Both rear wheels of a teaching tractor turn independently, at 22 rpm, on stub axles that meet near the middle. Design the piece that carries both; 200 a year, dry indoor use.

Datum: the axle line in the tractor's middle plane.

- Side plates: 7 mm thick, inner faces 21 mm either side, each with an opening 12.2 mm long and 14.2 high, centred on the axle.
- Stubs: 6.9 mm across, tips 1.2 mm from the middle. Each wears a clip 11 mm across and 0.7 thick, its outer face at 4.3 mm, fitted from below after the stub is in.
- Rear plate: its front face is 42 mm behind the axle. One M3 screw, 12.5 mm above the axle, must lock it here.
- Motors: they start 12 mm ahead of the axle.

A hand may squeeze one wheel or both: 50 N inward at 57.5 mm radius.

Two bores in line, clip windows and an arm to the rear plate make a shape for printing at this volume. I use PETG, printed flat on its underside, and drill the bores to 7 mm.

The body runs through both side plates on 12 × 14 mm tenons, so each stub bears over 23.5 mm. A 2 mm web in the middle stops the stub tips. Windows 12 × 3.5 mm beside it let the clips in from below, and the windows' outer walls hold them.

The windows weaken the middle, so it widens to 20 mm and keeps a 4 mm cheek on each side. With both wheels squeezed, 50 × 57.5 = 2,875 N mm bends these cheeks: 2,875 / (2 × 4 × 14² / 6) = 11 MPa, along the printed layers.

An arm 7 mm thick reaches back to a post with a 4 mm hole for a threaded insert, which takes the lock screw.

The model, in CadQuery:

```python
"""Axle housing. The origin is on the rear axle, in the middle plane; the tenons pass through the side plates."""

import cadquery as cq

SHEET = 7  # set to each batch's measured thickness, 6.4 to 7.4: the tenons' length follows it, and the gap stays
LEAD_IN = 0.4
GAP = 42  # between the side plates; two gearmotors with their screw heads take 40.9
WALL_IN = GAP / 2
WALL_OUT = WALL_IN + SHEET
MODULE = 2.75
REAR_TEETH = 40
REAR_SHIFT = -0.1
REAR_TIP_R = MODULE * (REAR_TEETH / 2 + 1 + REAR_SHIFT)
REAR_AXLE = (0, REAR_TIP_R)
AXLE_BORE = 7
AXLE_END_PLAY = 0.2
HOUSING_W, HOUSING_H, HOUSING_TENON_W, HOUSING_WAIST_W, HOUSING_WAIST_L = 15, 14, 12, 20, 17
THRUST_WEB, CLIP_WINDOW_W, CLIP_WINDOW_L = 2, 12, 3.5  # a stub's tip bears inward on the web, its clip outward on the window's wall
CLIP_Y = THRUST_WEB / 2 + CLIP_WINDOW_L - AXLE_END_PLAY  # the clip's outer face
LOCK_Z = 70
LOCK_ARM = 7
LOCK_POST = 9
INSERT_D = 4
CAB_BACK_X = 42
THROAT_R = 4
SIDE_PLAY = 0.2
CROSS_W, TAB_R = GAP - 2 * SIDE_PLAY, 1.5

bed, lock = -HOUSING_H / 2, LOCK_Z - REAR_AXLE[1]
root, post, top = HOUSING_WAIST_W / 2, CAB_BACK_X - LOCK_POST, lock + LOCK_POST / 2

part = (
    cq.Workplane("XY")
    .box(HOUSING_TENON_W, 2 * WALL_OUT, HOUSING_H)
    .edges("not |Y")
    .chamfer(LEAD_IN)
    .union(cq.Workplane("XY").box(HOUSING_W, CROSS_W, HOUSING_H))
    .union(cq.Workplane("XY").box(HOUSING_WAIST_W, HOUSING_WAIST_L, HOUSING_H))
)

# Arm and post for the rear plate's lock screw
arm = (
    cq.Workplane("XZ")
    .polyline([(root, bed), (CAB_BACK_X, bed), (CAB_BACK_X, top), (post, top), (post, bed + LOCK_ARM), (root, bed + LOCK_ARM)])
    .close()
    .extrude(LOCK_POST / 2, both=True)
    .edges(cq.selectors.NearestToPointSelector((post, 0, bed + LOCK_ARM)))
    .fillet(THROAT_R)
    .faces(">Z")
    .edges("|Y")
    .fillet(TAB_R)
)
part = part.union(arm).faces(">X").workplane(origin=(0, 0, lock)).hole(INSERT_D, LOCK_POST)

windows = (
    cq.Workplane("XY")
    .rarray(1, THRUST_WEB + CLIP_WINDOW_L, 1, 2)
    .box(CLIP_WINDOW_W, CLIP_WINDOW_L, HOUSING_H)
)
part = part.cut(windows)
for end in ("<Y", ">Y"):
    part = (
        part.faces(end)
        .workplane(origin=(0, 0, 0))
        .cskHole(AXLE_BORE, AXLE_BORE + 2 * LEAD_IN, 90, WALL_OUT - CLIP_Y)
    )

result = part
```
